This flange closes a CF40 vacuum port and carries a stainless gas tube at its centre; 1,000 are needed a year. Measured from the sealing face, the standard asks for 69.3 to 70 mm outside, 12.7 to 13 mm thickness, six 6.7 mm holes on 58.7 mm, a 48.3 mm recess, and a knife edge on 41.9 mm at 0.65 mm depth with a 20 degree ramp, for a copper gasket 2 mm thick whose leaks must be traceable with helium when the faces touch. The tube enters from the back: its 8.915 to 8.93 mm neck ends in a shoulder at 5.2 mm depth, its 6.35 mm tail with a 4.6 mm bore ends at 2.7 mm, and it must be held for good against 3.6 N m of bending at the back face, leak-tight at 1e-12 mbar, with no trapped gas, from -196 to 450 °C.

Bending and sealing are kept apart. An 8.9 mm H7 socket, 7.5 mm deep, grips the neck by a shrink fit and takes the bending, though at the loosest fit the weld may share it. A TIG weld on the vacuum side seals the tail to a 2.1 mm lip round a 6.4 mm port.

Behind the lip, a groove 11 mm across and 1.1 mm wide holds in the weld's heat. Two milled flutes open it to the air, so purge gas reaches the root and nothing is trapped.

The material is 304L, whose low carbon suits welding. The flange is turned from bar, with recess and knife edge cut in one chucking so that they run true. The ramp stops 1.0 mm short of the recess wall to give the tool room; the floor there is 1.44 mm deep, clear of the gasket, which reaches 1.0 mm. Two radial grooves, 1.2 mm deep, carry helium to the gasket midway between bolt holes.

CAD program (CadQuery, mm):

```python
"""Flange."""

from math import radians, tan
import cadquery as cq

FLANGE_D = 69.3
FLANGE_T = 12.7
RIM_CHAMFER = 0.5
BOLTS = 6
BOLT_CIRCLE = 58.7
BOLT_START = 180 / BOLTS  # the leak-check grooves lie midway between holes
BOLT_HOLE = 6.7
HOLE_CHAMFER = 0.3
EDGE_BREAK = 0.15
RECESS_D = 48.3  # centres the copper gasket
KNIFE_D = 41.9
KNIFE_DEPTH = 0.65
KNIFE_R = 0.1  # the rounded tip
RAMP_ANGLE = 20
FOOT_W = 1.0  # flat between ramp and wall, widened for the turning tool
APEX_Z = KNIFE_DEPTH + KNIFE_R - KNIFE_R / tan(radians(90 - RAMP_ANGLE) / 2)  # the tip before it is rounded
RECESS_DEPTH = APEX_Z + ((RECESS_D - KNIFE_D) / 2 + KNIFE_R - FOOT_W) * tan(radians(RAMP_ANGLE))
FLOOR_DEPTH = 1.2
ROOT_R = 0.25
LEAK_W = 1.191  # 3/64 inch
LEAK_DEPTH = 1.2
PORT_D = 6.4
LIP_Z = 3.3  # back of the weld lip
UNDERCUT_D = 11.0  # weld relief behind the lip: holds in the heat and takes the purge gas
UNDERCUT_W = 1.1
STEP_D = 7.8
SEAT_D = 8.9  # socket that grips the tube's neck and takes the line's bending off the weld
SEAT_Z = 5.2  # its floor sets the tube's height
SEAT_R = 0.15
VENT_W = 2.381  # two flutes down the socket open the weld's root to argon, rinse and test helium
VENT_SPAN = 10.4


def corners(*points):
    """Selects the corners of a section that lie at these (radius, z)."""
    selector = cq.selectors.NearestToPointSelector(points[0])
    for p in points[1:]:
        selector = selector + cq.selectors.NearestToPointSelector(p)
    return selector


knife, knife_root = (KNIFE_D / 2 - KNIFE_R, APEX_Z), (KNIFE_D / 2 - KNIFE_R, FLOOR_DEPTH)
ramp_foot, wall_root = (RECESS_D / 2 - FOOT_W, RECESS_DEPTH), (RECESS_D / 2, RECESS_DEPTH)
port_mouth, lip = (PORT_D / 2, FLOOR_DEPTH), (PORT_D / 2, LIP_Z)
seat_mouth, seat_root = (SEAT_D / 2, FLANGE_T), (SEAT_D / 2, SEAT_Z)
section = (
    cq.Sketch()
    .polygon([
        port_mouth, knife_root, knife, ramp_foot, wall_root, (RECESS_D / 2, 0), (FLANGE_D / 2, 0),
        (FLANGE_D / 2, FLANGE_T), seat_mouth, seat_root, (STEP_D / 2, SEAT_Z),
        (STEP_D / 2, LIP_Z + UNDERCUT_W), (UNDERCUT_D / 2, LIP_Z + UNDERCUT_W), (UNDERCUT_D / 2, LIP_Z),
        lip, port_mouth,
    ])
    .vertices(corners(knife)).fillet(KNIFE_R).reset()
    .vertices(corners(knife_root, ramp_foot, wall_root)).fillet(ROOT_R).reset()
    .vertices(corners(seat_root)).fillet(SEAT_R).reset()
    .vertices(">X").chamfer(RIM_CHAMFER).reset()
    .vertices(corners(port_mouth)).chamfer(HOLE_CHAMFER).reset()
    .vertices(corners(seat_mouth, lip)).chamfer(EDGE_BREAK).reset()
)
flange = cq.Workplane("XZ").placeSketch(section).revolve(360, (0, 0, 0), (0, 1, 0))

# vent flutes, from the undercut out through the back face
vents = cq.Workplane("XY").workplane(offset=LIP_Z + UNDERCUT_W).slot2D(VENT_SPAN, VENT_W).extrude(FLANGE_T)
flange = flange.cut(vents)

top = cq.Workplane("XY").workplane(offset=FLANGE_T)
bottom = cq.Workplane("XY").workplane(invert=True)
for face, edge in (top, HOLE_CHAMFER), (bottom, EDGE_BREAK):
    flange = (
        flange.copyWorkplane(face)
        .polarArray(BOLT_CIRCLE / 2, BOLT_START, 360, BOLTS)
        .cskHole(BOLT_HOLE, BOLT_HOLE + 2 * edge, 90)
    )

# leak-check grooves, from the rim to the gasket
grooves = (
    cq.Workplane("XY")
    .rect(2 * FLANGE_D, LEAK_W)
    .extrude(LEAK_DEPTH)
    .cut(cq.Workplane("XY").circle(RECESS_D / 2).extrude(LEAK_DEPTH))
)

result = flange.cut(grooves)
```
